Service staff lift this cover off a robot joint to reach its circuit board. In use it keeps kitchen splashes out and takes knocks. Datum: the joint's axis is z, and the arm's branch points to +y, mm.

- Housing rim: 118 across, in a plane through (0, −3.6, 42), tilted 20° and high toward +y. It has a rebate 113.3 across and 1.2 deep, sunk square to that plane, with its centre 0.44 down the slope (toward −y) from the rim's.
- Foam ring on the rim: 117.8 outside, 112.8 inside, to be held at 2 thick.
- Three M3 posts at radius 27 and −15°, 60° and 195°, tops at z 87.6. Each has a rubber washer, 7 across and 2 thick when fitted. Screws are M3 × 8, self-sealing under their heads.
- Cable loops over the board lie between y −20 and y 33, and rise to z 96 only between y −10 and y 23.
- 1,000 a year.

The domed shape, the screw wells and the volume all point to injection moulding, in tough PC-ABS. The mould parts on the slanted seam but opens along the joint's axis, so lip and wells follow that axis and the upright back keeps 2° of draft.

The general wall is 2.5 mm. At the rim it grows to 3.7 mm; without that, the lip would have almost nothing to stand on. The lip is 1.3 mm thick and 112.8 mm across, with a nominal 0.25 mm of play a side in the rebate. The rebate is square to the seam while the lip follows the axis, so the play narrows to 0.09 mm toward +y and 0.13 mm toward −y; the lip must not come out of the mould over 112.8 mm. Its tip lands on the rebate's floor, which fixes the foam at 2 mm and leads a push into the casting.

Three tapered wells, 6.2 mm at the bottom, sink the screw heads. With a 2.5 mm floor and 2 mm of washer, an M3 × 8 still enters its post by 3.5 mm. The crown slopes with the seam and clears the cable loops.

CAD program (CadQuery, mm):

```python
"""Large cap."""

from math import cos, radians, sin, tan
import cadquery as cq

CLEARANCE_D = 3.4
SQUEEZED = 2
RING_WIDE = 13
CARRIER_FLOOR = 11
PLATE_THICK = 9
ENCODER_PLATE = 5
POSTS = (-15, 195, 60)
POST_R = 27
BOARD_POST = 12
CAP_POST = 18
BOARD_THICK = 1.6

# the stations along the drive's axis
FRONT, CUP_LONG, SPLINE_WIDE = 2, 22, 10
STACK, COIL, POST = 18, 5.5, 25
CUP_Z = FRONT + RING_WIDE
SPLINE_Z = CUP_Z + CUP_LONG
CARRIER_Z = SPLINE_Z + SPLINE_WIDE
STACK_Z = CARRIER_Z + CARRIER_FLOOR + 1 + COIL
PLATE_Z = STACK_Z + STACK + COIL + 1
BRAKE_Z = PLATE_Z + PLATE_THICK
ENCODER_Z = BRAKE_Z + POST
BOARD_Z = ENCODER_Z + ENCODER_PLATE + BOARD_POST
BOARD_TOP = BOARD_Z + BOARD_THICK

MOUTH, SEAM, SEAM_R = 72, 42, 59
SEAM_SLANT = 20
CAP_WALL = 2.5
DRAFT = 2
CAP_RIM = (1.2, 0.8, 0.35)  # how much thicker a cap's wall is at its first rows
LIP_INSET, LIP_THICK, LIP_DEEP, LIP_TAPER = 2.6, 1.3, 1.2, 0.1  # a cap's lip stands in a rebate of the housing
LARGE_CAP = ((SQUEEZED, 58.7, 0), (18, 55.5, 0.5), (35, 51, 1.8), (49, 45, 4), (56, 39, 7), (59, 32, 12))
WELL_D, WELL_FLOOR, WELL_WALL = 6.2, 2.5, 1.5


def polar(r, angle):
    return r * cos(radians(angle)), r * sin(radians(angle))


def seam_plane():
    slant = radians(SEAM_SLANT)
    return cq.Plane((0, -SEAM_R * (1 - cos(slant)), SEAM), (1, 0, 0), (0, -sin(slant), cos(slant)))


def cap_plane(high, r, fall):
    """Where a row of a cap lies: its back stands upright but for the draft."""
    seam = seam_plane()
    origin = seam.toWorldCoords((0, high * tan(radians(SEAM_SLANT + DRAFT)) - SEAM_R + r + fall, high))
    return cq.Plane(origin, seam.xDir, seam.zDir)


def lip_plane(high):
    """Where a cap's lip lies at a height over the seam; it runs along the joint's axis."""
    plane = cap_plane(*LARGE_CAP[0])
    rise = cq.Vector(0, 0, (high - SQUEEZED) / cos(radians(SEAM_SLANT)))
    return cq.Plane(plane.origin + rise, plane.xDir, plane.zDir)


def cap_loft(rows, wall=0, roof=0):
    """roof: how far the upper rows drop to leave the crown's wall."""
    drops = [0] * (len(rows) - 3) + [0.3 * roof, 0.75 * roof, roof]
    walls = [wall and wall + more for more in CAP_RIM] + [wall] * (len(rows) - len(CAP_RIM))
    wires = [
        cq.Workplane(cap_plane(*row)).workplane(offset=-drop).circle(row[1] - thick + 0.6 * drop**2 / CAP_WALL).val()
        for row, drop, thick in zip(rows, drops, walls)
    ]
    return cq.Workplane(obj=cq.Solid.makeLoft(wires))


def cap_lip():
    """It locates the cap, sets the gasket's squeeze and leads a push into the casting"""
    root, tip = cq.Workplane(lip_plane(SQUEEZED)), cq.Workplane(lip_plane(-LIP_DEEP))
    r = SEAM_R - LIP_INSET
    outside, inside = (
        cq.Workplane(obj=cq.Solid.makeLoft([root.circle(radius).val(), tip.circle(radius + taper).val()]))
        for radius, taper in ((r, -LIP_TAPER), (r - LIP_THICK, LIP_TAPER))
    )
    return outside.cut(inside)


def cap_bodies(rows, post, angles):
    """A cap's outside with its screw wells, and its inside with their bosses."""
    foot_z, deep = BOARD_TOP + post + SQUEEZED - MOUTH, 40
    taper = deep * tan(radians(1))
    feet = cq.Workplane("XY", origin=(0, 0, foot_z)).pushPoints([polar(POST_R, a) for a in angles])
    well = cq.Solid.makeCone(WELL_D / 2, WELL_D / 2 + taper, deep, pnt=cq.Vector(0, 0, WELL_FLOOR))
    boss = cq.Solid.makeCone(WELL_D / 2 + WELL_WALL, WELL_D / 2 + WELL_WALL + taper, deep)
    outside = (
        cap_loft(rows)
        .cut(feet.eachpoint(lambda loc: well.moved(loc), True))
        .cut(feet.circle(CLEARANCE_D / 2).extrude(WELL_FLOOR))
    )
    room = cap_loft(rows, CAP_WALL, CAP_WALL).cut(feet.eachpoint(lambda loc: boss.moved(loc), True))
    return outside, room


def cap_shell(outside, room):
    return outside.cut(room).union(cap_lip())


result = cap_shell(*cap_bodies(LARGE_CAP, CAP_POST, POSTS))
```
